- Base plate of a turning turret: it joins the arm's two upright plates to a slewing ring.
- Centre on the slew axis; x forward, y left, mm.
- Ring: flat top, outer radius 230, centring bore 370.2 across, sixteen M12 threads on a 420 circle.
- Uprights: 12 thick, inner faces at y ±50, welded on top.
- An oil swivel below sends up two stems of 27 at (28,±92), one of 14 at (−20,108) and a plug of 12 at (−20,−108).
- The turret drives the swivel by a 19.8 pin at (−88,0) and must not push it sideways.
- Loads: 7.5 kN m tilting, 2.8 kN m turning.
- The ring's balls need a flat seat, though welding warps the plate.
- One per machine, 100 machines a year.

A slewing ring copies any warp in its seat, so this plate is machined after the uprights are welded on.

I start with a plasma-cut disc of 20 mm S355, 470 mm across. Milling takes 3 mm off the underside outside a 370.1 mm circle. This leaves a flat seat and, inside it, a spigot that centres the ring with 0.1 mm play. Under the screws 17 mm remains.

Sixteen 13.5 mm holes take the M12 screws. Tilting loads the worst one with 4 × 7.5 / (16 × 0.42) = 4.5 kN.

Holes of 32 and 18 mm pass the swivel's stems freely. The driving pin gets a slot 20 wide and 28 long, pointing at the axis: it turns the swivel but can slide radially.

Two 11 mm holes at x ±145, between the uprights, hold the turret upside down for milling.

CAD program (CadQuery, mm):

```python
"""Turret flange."""

import cadquery as cq

CLEAR = {3: 3.4, 4: 4.5, 5: 5.5, 6: 6.6, 8: 9, 10: 11, 12: 13.5, 16: 17.5}
RACE_R = 185
OUTER_BOLT_R = 210
RING_BOLTS = 16
SWIVEL_DOG, SWIVEL_DOG_D, SWIVEL_FLOAT = (-88, 0), 20, 2  # one dog in a radial slot turns the spindle and can't push it aside
FIXTURE_HOLES = [(x, 0) for x in (-145, 145)]  # in the turret's flange, between its cheeks
SWIVEL_PORTS = [(28, -92), (28, 92)]
SWIVEL_SOCKET = (-20, -108)
FACING, RING_PILOT_R = 3, RACE_R + 0.05  # depth milled off the underside, and radius of the spigot that this leaves to centre the ring
TURRET_T = 20
TURRET_R = 235
SIGNAL_PORT = (SWIVEL_SOCKET[0], -SWIVEL_SOCKET[1], 14, 24)

result = (
    cq.Workplane("XY")
    .circle(RING_PILOT_R)
    .extrude(FACING)
    .faces(">Z")
    .workplane()
    .circle(TURRET_R)
    .extrude(TURRET_T - FACING)
    .faces(">Z")
    .workplane(origin=(0, 0, TURRET_T))
    .polarArray(OUTER_BOLT_R, 0, 360, RING_BOLTS)
    .hole(CLEAR[12])
    .pushPoints(FIXTURE_HOLES)
    .hole(CLEAR[10])
    .pushPoints(SWIVEL_PORTS)
    .hole(32)
    .pushPoints([SWIVEL_SOCKET, SIGNAL_PORT[:2]])
    .hole(18)
    .pushPoints([SWIVEL_DOG])
    .slot2D(SWIVEL_DOG_D + 4 * SWIVEL_FLOAT, SWIVEL_DOG_D)
    .cutThruAll()
)
```
